Each arm of our delivery drone ends in a hollow motor mount, and its outer end needs closing against rain and grit. Take the arm's axis as datum.

The mount's end face is flat, 46 mm wide and 40 mm high, centred on the axis, with its upright edges rounded to 1 mm. A 25 mm bore opens in its middle. Round it are four M3 threads, 12.5 mm to either side and 12 mm above and below the axis, each running through a 7 mm wall into the wiring space. The rotor turns above the mount, from 26 mm over the axis, and its rim stops 2 mm inboard of the face.

No flight load reaches this piece, but it is the arm's outermost face and takes knocks in the van. It must come off for a look at the wiring. We need 360 a year.

This is a flat closure, so I laser-cut it from 5052 sheet, tumble it and anodise it. It needs no bend and no tool.

The outline matches the mount's face, 46 x 40 mm. That covers the bore with at least 7.5 mm to spare all round. It also stays below the rotor. The corners are rounded to 3 mm, as people handle this end.

I make it 2 mm thick because of the knocks. The thickness suits the screws too: an M3 x 8 leaves 6 mm in the 7 mm wall, so its tip doesn't reach the wires behind.

Four 3.4 mm holes take the M3 screws with 0.2 mm of play all round. There is no seal groove; the flat faces meet directly, which I expect to keep out spray.

The part in build123d (millimetres):

```python
"""End cap, drawn lying flat: Z runs outward along the arm's axis from the mount's end face, and Y points up when the arm is spread."""

from typing import NamedTuple
from build123d import *

XN = (-1, 0, 0)
ZP = (0, 0, 1)
CLEAR = {3: 3.4, 4: 4.5, 5: 5.5, 6: 6.6}


class Holes(NamedTuple):
    """Like holes: their mouths, the way they run, and plain, ream, tap (through) or blind (tapped)."""

    points: list
    way: tuple
    d: float
    depth: float
    kind: str = "plain"


def corners(x, y, z=0.0, about=(0, 0)):
    return [(about[0] + i * x, about[1] + j * y, z) for i in (-1, 1) for j in (-1, 1)]


MOUNT_X = (-38, 48)
MOUNT_W = 46
MOUNT_H = 40
MOUNT_POCKET = (-18.5, 41)
MOUNT_CAP = Holes([(MOUNT_X[1], y, z) for y, z, _ in corners(12.5, 12)], XN, 3, MOUNT_X[1] - MOUNT_POCKET[1], "tap")
CAP_T = 2
CUT = Mode.SUBTRACT


def pierce(points, d):
    """Round holes in the open sketch."""
    with Locations(*[p[:2] for p in points]):
        Circle(d / 2, mode=CUT)


def flat(sketch, thickness):
    with BuildPart() as part:
        extrude(sketch, thickness, dir=ZP)
    return part.part


with BuildSketch() as sketch:
    RectangleRounded(MOUNT_W, MOUNT_H, 3)
    pierce([p[1:] for p in MOUNT_CAP.points], CLEAR[3])

result = flat(sketch.sketch, CAP_T)
```
